A radiation probe stands on a thin rod at the side of our machine. Your part fixes the rod to the machine; 100 a year.

Datum: a point on the rod's axis; x out from the machine, y back, z up.
- The rod is 5 mm thick and leans back 30° from upright. It ends 10 mm below the datum and rises 124 mm above it. It must slide out for cleaning and lock by a common hexagon key.
- The mounting face is an upright steel sheet at x −4.5, with 4.5 mm holes at y −15 and +11, z −2. Screws come from behind the sheet.
- Room: 20 mm out from the sheet, 45 mm along it and 25 mm high.

Design for a 10 N knock on the rod's upper end. It is wiped with alcohol, and its colour should match the machine's black base.

The rod's tip is 124 × cos 30° + 9 = 116 mm above the block's lower edge, so a 10 N knock there is 1.16 N m. Sideways, the block pries about that edge, 7 mm under the screws: 1.16/0.007 = 166 N, or 83 N for each M4 screw. That is light, so a small block of 12 × 36 × 18 mm is enough. It is milled from aluminium 6061 and anodised black.

The rod's hole is 5.1 mm and runs right through at 30°. A drill would wander on the sloping entry, so a 7 mm spot face is cut first, square to the rod. At 8 mm up the axis its highest edge is at z 8.7, just under the top at 9, so it is a full circle.

The hanger screws have M4 threads through the whole 12 mm. A third M4 thread meets the rod from the outer face. There are 5 mm from that face to the rod, so a 5 mm set screw locks it and ends flush.

CAD program (build123d, mm):

```python
"""Rod foot."""

from math import cos, radians, sin
from build123d import *

MODULE_W, MODULE_H, DEPTH, GAP = 130, 78, 135, 2
BASE_H = 39
WIDE = (2 * MODULE_W + GAP, 2 * MODULE_H)
WIDTH = MODULE_W + GAP + WIDE[0]
DECK_Z = BASE_H + 2 * MODULE_H
HANGER_OUT = 5
HANGER_HOLES, HANGER_HOLE_Z = (-41.5, -15.5, 15.5, 41.5), -9
ROD_D = 5
ROD_AT = (WIDTH + 9.5, 41, 188)
ROD_TILT = 30
ROD_FOOT_T, ROD_FOOT_Y, ROD_FOOT_Z = 12, (21, 57), (179, 197)
ROD_SPOT_D, ROD_SPOT_UP = 7, 8  # a spot face square to the rod, which the drill starts on
X = Vector(1, 0, 0)
Z = Vector(0, 0, 1)
DOWN = (Align.CENTER, Align.CENTER, Align.MAX)
CUT = Mode.SUBTRACT


def on(at, way=Z):
    """The place at a point whose z axis looks that way."""
    return Location(Plane(at, z_dir=way))


def block(xs, ys, zs, mode=Mode.ADD):
    with Locations((min(xs), min(ys), min(zs))):
        Box(*(max(v) - min(v) for v in (xs, ys, zs)), align=Align.MIN, mode=mode)


def drill(points, way, d, depth):
    """Holes into the face that looks that way."""
    with Locations(*[on(p, way) for p in points]):
        Cylinder(d / 2, depth, align=DOWN, mode=CUT)


HANGER_SCREWS = [(DEPTH / 2 + y, DECK_Z + HANGER_HOLE_Z) for y in HANGER_HOLES[:2]]
ROD_WAY = Vector(0, sin(radians(ROD_TILT)), cos(radians(ROD_TILT)))
ROD_FOOT_X = WIDTH + HANGER_OUT - ROD_AT[0]

with BuildPart() as part:
    block((ROD_FOOT_X, ROD_FOOT_X + ROD_FOOT_T), [y - ROD_AT[1] for y in ROD_FOOT_Y], [z - ROD_AT[2] for z in ROD_FOOT_Z])
    fillet(part.edges().filter_by(Axis.X), 3)
    drill([ROD_WAY * 20], ROD_WAY, ROD_SPOT_D, 20 - ROD_SPOT_UP)
    drill([ROD_WAY * 20], ROD_WAY, ROD_D + 0.1, 40)
    drill([(ROD_FOOT_X + ROD_FOOT_T, y - ROD_AT[1], z - ROD_AT[2]) for y, z in HANGER_SCREWS], X, 4, ROD_FOOT_T)  # M4
    drill([(ROD_FOOT_X + ROD_FOOT_T, 0, 0)], X, 4, ROD_FOOT_X + ROD_FOOT_T)  # M4

result = part.part
```
